Please design the upright that carries the outer door of a glove box's transfer chamber. It stands at the chamber's front right edge and also holds the front edge of the end pane. Positions are from the chamber's right face, front face and mid-height.

Above and below are 20 mm corner cubes, 285 mm apart, whose 17 mm square legs reach 18 mm toward this part. The pane's rubber channel, 6.6 mm thick and 10 mm deep, starts 20 mm behind the front, centred 4.5 mm in from the right face. It needs 0.3 mm squeeze a side and runs on round the corners.

Two butt hinges lie flat on the right face, centred 103 mm above and below the middle. Each has two M3 screws, 34 mm apart and 9.3 mm behind the front. Its axis lies 2.7 mm before the front, and its leaf ends 15.3 mm behind it. The door's sponge strip lands on the front, 2.5 to 8.5 mm in.

A 60 N hand on the handle and a 10 N door put (60 x 279 + 10 x 148) / 206 = 88 N on each hinge. We build 300 a year.

The post is a hinge mounting first and a pane holder second. Both suit a length of extruded 6063-T6, 285 mm long: a 20 mm square tube with 1.5 mm walls, and two lips that form a groove 6 mm wide and 10 mm deep for the channel. The lips are mitred at 45° to meet those of the bars above and below.

With the door shut, the load pulls the lower hinge off the right face at its axis, 18 mm from the leaf's rear edge. The screws hold it only 6 mm from that edge, with 88 x 18 / 6 / 2 = 132 N each. An M3 thread cut in the wall would have only three turns for that and for the screw's tightening. The four hinge holes are therefore 5 mm, for rivet nuts with 4 mm of thread. Each hole is countersunk 0.5 mm, so that the nut's head sits flush and the hinge leaf lies flat.

The outermost holes end 2 mm short of the corner legs inside the tube. On the front, the 1.5 mm edge radius stops 1 mm before the sponge strip, which closes on flat metal.

CAD program (build123d, mm):

```python
"""End front post. From the middle of its front right edge, x runs up, y back and z in from the right face, which the code calls "front"."""

from math import cos, radians, sin, tan
from build123d import *

X, Y, Z = Vector(1, 0, 0), Vector(0, 1, 0), Vector(0, 0, 1)
BOTH = (-1, 1)
LEAN = 35
TUBE, WALL, LIP, GROOVE, EDGE_R = 20, 1.5, 10, 6, 1.5
SQUARE = (90, TUBE)
SILL = (180 - LEAN, 27)
CHAMBER_H = 325
GAP = 2.7
HINGE_HOLE = 12
HINGE_PITCH = 34
HINGE_Z = 103
RIVET_3 = 5
RIVET_SINK = 0.5


def pair(pitch, middle=0):
    return [middle - pitch / 2, middle + pitch / 2]


def clear(span):
    """The length of the bar between two square corners."""
    return span - 2 * TUBE


def outline(form, inset=0, depth=TUBE):
    """A bar's tube: the outer edge at the origin, the first flank along x."""
    angle, flank = form
    mitre, far, deep = 1 / tan(radians(angle / 2)), flank - inset, depth - inset
    first = [(inset * mitre, inset), (far, inset), (far, deep)]
    bend = [(deep * mitre, deep), second_flank(form, far, deep)] if form != SQUARE else []
    return [*first, *bend, second_flank(form, far, inset)]


def second_flank(form, along, deep):
    a = radians(form[0])
    return along * cos(a) + deep * sin(a), along * sin(a) - deep * cos(a)


def drilled(face, places, offset, d, sink=0):
    """Holes through one wall. The front carries the first lip, the back lies opposite; the outer and inner walls join them."""
    frames = {"front": ((0, offset, 0), -Z), "back": ((0, offset, TUBE), Z), "outer": ((0, 0, offset), -Y), "inner": ((0, TUBE, offset), Y),
              "sill": ((0, *second_flank(SILL, SILL[1], offset)), Y.rotate(Axis.X, SILL[0]))}
    origin, normal = frames[face]
    return [(Pos(x, 0, 0) * Plane(origin, X, normal).location, d, sink) for x in places]


PLAIN = (SQUARE, SQUARE)  # a groove between two square corners
ONE = [PLAIN]


def hinge_holes(face, offset):
    return drilled(face, [x for k in BOTH for x in pair(HINGE_PITCH, k * HINGE_Z)], offset, RIVET_3, RIVET_SINK)


length = clear(CHAMBER_H)
grooves = ONE
holes = hinge_holes("front", HINGE_HOLE - GAP)
form = SQUARE

angle, flank = form
with BuildPart() as piece:
    with BuildSketch(Plane.YZ) as section:
        Polygon(*outline(form), align=None)
        fillet(section.vertices().sort_by_distance((0, 0, 0))[0], EDGE_R)
        Polygon(*outline(form, WALL), align=None, mode=Mode.SUBTRACT)
    extrude(amount=length / 2, both=True)
    for plane, inward, corners in zip((Plane.XY, Plane.XY.rotated((angle, 0, 0))), (1, -1), grooves):
        start, end = (length / 2 - LIP * (corner == SQUARE) for corner in corners)
        with BuildSketch(plane, plane.offset(inward * (WALL + GROOVE))):
            Polygon((-length / 2, flank), (length / 2, flank), (end, flank + LIP), (-start, flank + LIP), align=None)
        extrude(amount=inward * WALL)
    for place, d, sink in holes:
        with Locations(place):
            if sink:
                CounterSinkHole(d / 2, d / 2 + sink, WALL, 90)
            else:
                Hole(d / 2, WALL)

result = piece.part
```
